- Separates a robot's earthed aluminium foot from the base under it, which is in contact with the work being welded. No welding current may pass.
- Datum: the foot's axis, at the top of the base.
- The foot's flat underside is 172 mm across; a socket boss on one side reaches to 87 mm from the axis.
- Four M8 screws cross the joint on a 146 mm circle at 45°, 135°, 225° and 315°, each tightened to 12 N m. They are steel and touch the base; four flanged insulating sleeves in the foot, bought separately, keep them and their heads off it. The sleeves end 1 mm above the foot's underside, so only the bare screws pass through the piece.
- Two 6 mm non-conducting dowels cross it on the same circle, at 0° and 180°, and locate the foot.
- Load: the screws' clamping force and 200 N m of tipping, without noticeable give.
- Up to 40 °C, dust and some damp.
- Needed: 300 a year.

The piece must insulate and stay stiff under a permanent clamping load. A soft plastic would creep and loosen the screws, so I take phenolic laminate, milled from sheet.

Each M8 at 12 N m pulls about 12 / (0.2 x 0.008) = 7.5 kN. Four of them press 30 kN onto a disc of 23,000 mm², or 1.3 MPa on average. That lets the plate be thin, and 2 mm adds little give under the foot.

It is a full 172 mm disc, so the foot is carried over its whole round face. The boss overhangs it by a few millimetres, above a 2 mm air gap that has to be kept clean.

The dowels locate the foot directly in the base, so the plate only has to pass them: its holes are 6.6 mm for the dowels and 9 mm for the screws.

The part in CadQuery (millimetres):

```python
"""Isolating plate."""

import cadquery as cq

CLEAR = {2.5: 2.9, 3: 3.4, 4: 4.5, 5: 5.5, 6: 6.6, 8: 9}
FOOT_D = 172
FOOT_CIRCLE = 146
ISOLATOR_T = 2


def make_isolating_plate():
    """With four sleeves and two ceramic dowels it parts the earthed arm from the work, so that no welding current returns by the earth lead"""
    return (
        cq.Workplane("XY")
        .circle(FOOT_D / 2)
        .extrude(ISOLATOR_T)
        .faces(">Z")
        .workplane(origin=(0, 0, ISOLATOR_T))
        .polarArray(FOOT_CIRCLE / 2, 45, 360, 4)
        .hole(CLEAR[8])
        .faces(">Z")
        .workplane(origin=(0, 0, ISOLATOR_T))
        .polarArray(FOOT_CIRCLE / 2, 0, 360, 2)
        .hole(CLEAR[6])
    )


result = make_isolating_plate()
```
